We need the line that brings CO2 into an incubator's chamber, just under the roof. Measure from the inner face of the 1.5 mm back wall.

- The line passes this wall in a silicone grommet of 7 mm bore. On the same axis, 455 mm ahead, a fixed eye of 8.5 mm bore in 1.5 mm sheet carries it.
- Gas leaves in front of the eye. The chamber ends 525 mm ahead of the wall.
- The axis is 24 mm from the side wall and 39 mm below the roof.
- Behind the wall, insulation reaches back 27.5 mm and the rear cover stands at 83.5 mm. Between them a silicone hose of 6.3 mm bore comes up from below and is pushed on by 16 mm.

It is fitted from behind. Flow is about 3.5 L/min. The chamber is humid at 37 °C, dry at 130 °C overnight, and wiped with 70% ethanol. We build 800 a year.

The line must slide in through two supports and still meet a hose that comes from below. I bend it once from 8 x 1 mm tube in 304, which stands the damp, the heat and the ethanol, and polish it.

- **Fit:** 8 mm is gripped by the 7 mm grommet and has 0.5 mm play in the eye. The 506 mm in front of the bend is straight, so it passes both.
- **Mouth:** it ends 18.5 mm in front of the eye, so a small shift doesn't drop it out.
- **Bend:** it starts 31 mm behind the wall, 3.5 mm clear of the insulation. With a 20 mm radius, the tube stays 28.5 mm from the cover. A straight end would leave the hose about 40 mm in which to turn, and it could kink.
- **Tail:** 25 mm straight gives the hose its 16 mm.
- **Bore:** 58 cm³/s through 0.28 cm² is about 2 m/s, so little pressure is lost.

CAD program (CadQuery, mm):

```python
"""Ceiling tube, lying on its side: +x points down once it is fitted.

The back wall's inner face is y = 0 and the chamber lies towards -y.
TUBE_Y (mouth) and 556 (start of the bend) count from the chamber's front, 525 ahead of that face.
"""

import math

import cadquery as cq

ROOM_D = 525
TUBE_Y = 50
TUBE_D = 8
TUBE_WALL = 1
TUBE_LEG = 25
GAS_TUBE = (TUBE_Y, 556, 20, 90)


def chamber_tube(start, bend, r, angle):
    a = math.radians(angle)
    path = (
        cq.Workplane("XY")
        .moveTo(0, start - ROOM_D)
        .lineTo(0, bend - ROOM_D)
        .tangentArcPoint((r * (1 - math.cos(a)), r * math.sin(a)), relative=True)
        .polarLine(TUBE_LEG, 90 - angle)
    )
    return (
        cq.Workplane("XZ", origin=(0, start - ROOM_D, 0))
        .circle(TUBE_D / 2)
        .circle(TUBE_D / 2 - TUBE_WALL)
        .sweep(path)
    )


result = chamber_tube(*GAS_TUBE)
```
